- Holds the gear, motor, brake and electronics of one robot joint, and joins a neighbouring link on a side branch.
- Datum: seam plane z = 0, on the joint axis. The face of the other link, the one on the gear's output, lies in it, and the housing turns 0.8 mm clear of that. A 109 mm flange turns there, with a 113 × 2.5 mm seal round it.
- Gear, 110 mm across, ends at z = 45 in a plate with an 88 mm spigot, eight M4 on a 101 mm circle and two 4 mm pins on 102 mm.
- Stator 85 × 23 mm from z = 53.5; coils 5.5 mm longer at each end.
- Bearing 37 × 7 mm at z = 80, with a 1.4 mm spring behind it. Brake face at z = 89.5, with three M3 on a 74 mm circle and an 8 mm way for the motor's leads.
- Twelve M4 screws on a 102 mm circle, heads up to z = 31, are driven from the cap end.
- Cap, 116 mm, at z = 136: four M2.5 on 107 mm.
- Branch: centre z = 73, face 65 mm from the axis, 90 mm pilot, twelve M4 and a 3 mm dowel on 102 mm.
- 200 N m peak, 250 N m when the brake slips. Splashes.
- 6,000 a year.

The gear's torque has to cross from the middle of the housing to its skin, while twelve screws and their driver pass through the same ring. A web 8 mm high over its ribs does this. It has twelve windows, with 8.6 mm ribs between them from the stator's sleeve to the wall. Eight ribs take the gear plate's screws and two its pins.

The branch's hollow, wider than its mouth, and the noses for the cap's screws make undercuts that no die can pull, so the part is a gravity die casting in A356 on two sand cores. It is treated to T6 before machining, for the sake of the rib roots. Behind the web the barrel is 3 mm thick, and so is the sleeve round the stator. A 5 mm blend joins branch and barrel.

The branch's flange is 10 mm thick, which gives the M4 threads 2.5 diameters. Register, stator seat and bearing seat are bored to H7, since they keep motor and gear on one axis. The cap's screws go into four noses, 12 mm long, so the rest of the wall stays thin.

The part in FreeCAD (millimetres):

```python
"""Large housing."""

import math
import FreeCAD as App
import Part
from FreeCAD import Vector

LEAD_IN, EDGE = 0.5, 0.3
STOCK, CAST_FILLET = 1.5, 1.5
CLEARANCE = {2: 2.4, 2.5: 2.9, 3: 3.4, 4: 4.5, 8: 9}
COUNTERBORE = {2: 4.3, 2.5: 5, 3: 6, 4: 7.5, 8: 16.5}  # M8 with an ISO 7089 washer
SCREW_HEAD = {2: (3.8, 1.5), 2.5: (4.5, 2), 3: (5.5, 2.5), 4: (7, 3), 8: (13, 6)}  # ISO 4762: head, key
DOWEL = 3
DOWEL_DEPTH = 5.5
PIN_HOLE = 4.1
PIN_ANGLES = (45, 225)
PILOT_HEIGHT = 2
SEAM, BLEND = 0.8, 5
SEAM_SEAL = 2
SEAM_SEAL_WIDTH = 2.5
MARK_D, MARK_DEPTH, MARK_LENGTH = 2, 0.5, 3  # zero marks: with the arm straight up, a pair is in line at every seam
CAP_BOSS_LENGTH = 12
CAP_THREAD = 8
CAP_SCREW_ANGLES = (45, 135, 225, 315)
WINDOW_ARC = 11
WINDOW_OVERRUN = 0.8
WINDOW_SHIFT = 0.1
SPOT_DEPTH = 1
SLEEVE_DRAFT = 0.6  # on the diameter, for the plug of the core box
WAVE_SPRING, BEARING_LIP = 1.4, 1.1


class Joint:
    """A joint unit's levels, from its coupling face (z = 0) toward its cap. The branch points along +x."""

    def __init__(s):
        s.branch_d = s.d - 1
        s.skirt = s.bore + 1
        s.seal_seat = s.skirt + SEAM_SEAL
        s.holes = [(k + 0.5) * 360 / s.count for k in range(s.count)]
        s.windows = [s.first_window + k * 360 / s.count for k in range(s.count)]
        s.pillars = [s.first_pillar + 120 * k for k in range(3)]
        s.z_roller = s.flange + s.brim
        s.z_heads = s.z_roller + s.roller_width
        s.z_spline = s.z_heads + 1
        s.z_plate = s.z_spline + s.spline_width
        s.z_web = s.z_plate + s.plate
        s.z_plate_screw = s.z_web + s.web - SPOT_DEPTH
        s.z_pocket = s.z_web + s.window_floor
        s.z_stack = s.z_web + PILOT_HEIGHT + 1 + s.winding
        s.z_stack_end = s.z_stack + s.stack
        s.z_rotor_end = s.z_stack_end + 2
        s.z_bulkhead = s.z_stack_end + s.winding + 1.5
        s.z_rear_bearing = s.z_rotor_end + 1.5
        s.z_brake = s.z_rear_bearing + s.bearing_width + WAVE_SPRING + BEARING_LIP
        s.lead_radius = (s.stator + s.air_gap_d) / 4 - 0.3
        s.window, s.window_circle = SCREW_HEAD[s.screw][0] + 1, s.circle - 2 * WINDOW_SHIFT


class Large(Joint):
    d, length, z_branch, branch = 116, 136, 73, 65
    cap_circle = 107
    seam_mark, branch_marks = 90, (0, 180)
    bore, web, sleeve, cap_boss = 110, 8, 91, 6.6
    circle, count, screw, pilot, branch_flange = 102, 12, 4, 90, 10  # coupling
    first_window, window_floor, rib, motor_lead = 0, 2.5, 8.6, 105
    plate_screw, plate_circle, plate_screws = 4, 101, (15, 75, 105, 165, 195, 255, 285, 345)
    flange = 4
    brim, spline_width = 3, 10
    roller_width = 20
    plate, register = 7, 88
    stator, stack, winding, air_gap_d, lead_hole = 85, 23, 5.5, 63, 8
    bearing_d, bearing_width = 37, 7
    pillar_circle, first_pillar = 74, 80


L = Large()
ORIGIN, Z = Vector(0, 0, 0), Vector(0, 0, 1)


def on_circle(radius, angle, z=0):
    return Vector(radius * math.cos(math.radians(angle)), radius * math.sin(math.radians(angle)), z)


def section(*corners):
    """Half section of a round piece, from corners (diameter, z). A third figure chamfers the corner or, if negative, rounds it."""
    points = [Vector(c[0] / 2, 0, c[1]) for c in corners]
    edges = []
    last = points[0]
    for i in range(1, len(points)):
        p = points[i]
        size = corners[i][2] if len(corners[i]) == 3 else 0
        if size == 0:
            edges.append(Part.LineSegment(last, p).toShape())
            last = p
            continue
        back = (points[i - 1] - p).normalize()
        ahead = (points[(i + 1) % len(points)] - p).normalize()
        if size > 0:
            start, end = p + back * size, p + ahead * size
            corner = Part.LineSegment(start, end)
        else:
            radius, half = -size, back.getAngle(ahead) / 2
            reach = radius / math.tan(half)
            start, end = p + back * reach, p + ahead * reach
            middle = p + (back + ahead).normalize() * (radius / math.sin(half) - radius)
            corner = Part.Arc(start, middle, end)
        edges += [Part.LineSegment(last, start).toShape(), corner.toShape()]
        last = end
    edges.append(Part.LineSegment(last, points[0]).toShape())
    return Part.Face(Part.Wire(edges))


def revolve(face, start=0):
    """Full turn about the z axis, with the seam at the start angle."""
    return face.rotated(ORIGIN, Z, start).revolve(ORIGIN, Z, 360)


def above(z):
    return App.Placement(Vector(0, 0, z), App.Rotation())


def beside(radius, angle, z):
    return App.Placement(on_circle(radius, angle, z), App.Rotation(on_circle(1, angle + 90), Z, on_circle(1, angle), "ZXY"))


def holes(face, d, depth, circle, angles=(0,)):
    """Holes from a face into the piece that is being built."""
    down = face.Rotation.multVec(Vector(0, 0, -1))
    return [Part.makeCylinder(d / 2, depth, face.multVec(on_circle(circle / 2, a)), down) for a in angles]


def coupling_face(s, face, pilot_depth, thread_depth):
    """What takes a joint's output flange: pilot bore, ring of threads and dowel hole."""
    pilot = revolve(section((0, 0), (s.pilot + 2 * EDGE, 0), (s.pilot, -EDGE), (s.pilot, -pilot_depth), (0, -pilot_depth)))
    return [pilot.transformed(face.toMatrix())] + holes(face, s.screw, thread_depth, s.circle, s.holes) + holes(face, DOWEL, DOWEL_DEPTH + 0.5, s.circle)


def zero_marks(face, d, angles):
    return holes(face, MARK_D, MARK_LENGTH, d + MARK_D - 2 * MARK_DEPTH, angles)


def housing_skin(s):
    body = Part.makeCylinder(s.d / 2, s.length - SEAM, Vector(0, 0, SEAM)).rotated(ORIGIN, Z, 180)
    side = App.Placement(Vector(0, 0, s.z_branch), App.Rotation(Vector(0, 0, 1), Vector(0, -1, 0), Vector(1, 0, 0), "ZXY"))
    branch = Part.makeCylinder(s.branch_d / 2, s.branch).transformed(side.toMatrix())
    skin = body.fuse(branch).removeSplitter()
    return skin.makeFillet(BLEND, [e for e in skin.Edges if not isinstance(e.Curve, (Part.Circle, Part.Line))])


def cap_bosses(s, z, height):
    """Four noses that stand in from the wall and take the cap's screws."""
    size, radius = s.cap_boss + 6, s.cap_boss / 2
    boss = Part.makeBox(size, size, height, Vector(-radius, -radius, z))
    boss = boss.makeFillet(radius, [e for e in boss.Edges if e.BoundBox.ZLength > height / 2])
    return [boss.rotated(ORIGIN, Z, a - 45).translated(on_circle(s.cap_circle / 2, a)) for a in CAP_SCREW_ANGLES]


def windows(s, z, height):
    """The way of the coupling screws and their driver."""
    middle, r, half = s.window_circle / 2, s.window / 2, WINDOW_ARC / 2
    inner, outer = middle - r, middle + r
    slot = Part.Wire([
        Part.Arc(on_circle(outer, -half, z), on_circle(outer, 0, z), on_circle(outer, half, z)).toShape(),
        Part.Arc(on_circle(outer, half, z), on_circle(middle, half, z) + on_circle(r, half + 90), on_circle(inner, half, z)).toShape(),
        Part.Arc(on_circle(inner, half, z), on_circle(inner, 0, z), on_circle(inner, -half, z)).toShape(),
        Part.Arc(on_circle(inner, -half, z), on_circle(middle, -half, z) + on_circle(r, -half - 90), on_circle(outer, -half, z)).toShape(),
    ])
    window = Part.Face(slot).extrude(Vector(0, 0, height))
    return [window.rotated(ORIGIN, Z, a) for a in s.windows]


def housing_room(s):
    """The hollow as cast, round web, stator sleeve and bulkhead."""
    web, mouth, flange = s.z_web - STOCK, s.length - CAP_BOSS_LENGTH, s.branch - s.branch_flange
    seat, relief, hub, eye = s.stator - 2.2, s.stator - 1.8, s.bearing_d + 7, s.bearing_d - 6
    first_rib = s.first_window + 180 / s.count
    room = revolve(section((0, -STOCK), (s.skirt - 2 * STOCK, -STOCK), (s.skirt - 2 * STOCK, s.z_web), (s.bore, s.z_web), (s.bore, s.length + STOCK), (0, s.length + STOCK)), 180)
    side = beside(0, 0, s.z_branch)
    branch = revolve(section((0, 0), (s.bore - 3, 0), (s.bore - 3, flange, -CAST_FILLET), (s.pilot - 2 * STOCK, flange), (s.pilot - 2 * STOCK, s.branch + STOCK), (0, s.branch + STOCK)), -30)
    branch = branch.transformed(side.toMatrix())
    # the web runs on through the branch
    branch = branch.cut(Part.makeBox(2 * s.d, 2 * s.d, s.z_web + s.web - web, Vector(-s.d, -s.d, web)))
    room = room.fuse(branch)
    room = room.cut(cap_bosses(s, mouth, CAP_BOSS_LENGTH + STOCK))
    room = room.cut(revolve(section((2 * s.d, web), (2 * s.d, s.z_pocket),
                                    (s.sleeve + SLEEVE_DRAFT, s.z_pocket, -CAST_FILLET), (s.sleeve, s.z_brake + STOCK, -2 * STOCK), (eye, s.z_brake + STOCK),
                                    (eye, s.z_rear_bearing), (hub, s.z_rear_bearing), (hub + 2, s.z_bulkhead, -1), (relief, s.z_bulkhead, -1), (relief, s.z_stack_end - 0.5),
                                    (seat, s.z_stack_end - 2), (seat - 3 * STOCK, web)), first_rib))
    # ribs from sleeve to wall; the windows are milled through the web between them. Their fillets are not drawn
    rib = Part.makeBox((s.bore - s.sleeve) / 2 + 2, s.rib, s.web - s.window_floor, Vector(s.sleeve / 2 - 1, -s.rib / 2, s.z_pocket))
    return room.cut([rib.rotated(ORIGIN, Z, first_rib + k * 360 / s.count) for k in range(s.count)])


s = L

part = housing_skin(s)
rims = [e for e in part.Edges if isinstance(e.Curve, Part.Circle) and e.isClosed()]
part = part.makeChamfer(EDGE, rims)
part = part.cut(housing_room(s))
spring = s.z_brake - BEARING_LIP
part = part.cut(revolve(section(
    (0, SEAM), (s.seal_seat + 2 * EDGE, SEAM), (s.seal_seat, SEAM + EDGE), (s.seal_seat, SEAM + SEAM_SEAL_WIDTH), (s.skirt, SEAM + SEAM_SEAL_WIDTH),
    (s.skirt, s.z_web), (s.register, s.z_web, LEAD_IN), (s.register, s.z_web + PILOT_HEIGHT + 0.5), (s.stator, s.z_web + PILOT_HEIGHT + 0.5),
    (s.stator, s.z_stack_end), (s.bearing_d + 2 * EDGE, s.z_stack_end), (s.bearing_d + 2 * EDGE, s.z_rear_bearing), (s.bearing_d, s.z_rear_bearing + EDGE), (s.bearing_d, spring),
    (s.bearing_d - 4, spring), (s.bearing_d - 4, s.z_brake), (s.sleeve + 2, s.z_brake), (s.sleeve + 2, s.z_brake + 2 * STOCK), (0, s.z_brake + 2 * STOCK))))  # seal seat, gear room, register, stator seat, bearing seat and brake face
part = part.cut(windows(s, s.z_web, s.window_floor + WINDOW_OVERRUN))
part = part.cut(holes(above(s.z_web + s.web), CLEARANCE[s.plate_screw], s.web, s.plate_circle, s.plate_screws))
part = part.cut(holes(above(s.z_web + s.web), PIN_HOLE, s.web, s.circle, PIN_ANGLES))
part = part.cut(holes(above(s.z_plate_screw + 4), COUNTERBORE[s.plate_screw], 4, s.plate_circle, s.plate_screws))
part = part.cut(holes(above(s.z_brake), 3, s.z_brake - s.z_bulkhead, s.pillar_circle, s.pillars))
part = part.cut(holes(above(s.z_brake), s.lead_hole, s.z_brake - s.z_bulkhead + 1, 2 * s.lead_radius, [s.motor_lead]))
part = part.cut(holes(above(s.length), 2.5, CAP_THREAD, s.cap_circle, CAP_SCREW_ANGLES))
face = beside(s.branch, 0, s.z_branch)
part = part.cut(coupling_face(s, face, PILOT_HEIGHT + 1, s.branch_flange + 2))
part = part.cut(zero_marks(face, s.branch_d, s.branch_marks))
part = part.cut(zero_marks(above(SEAM + MARK_LENGTH), s.d, [s.seam_mark]))

result = part.removeSplitter()
Part.show(result)
```
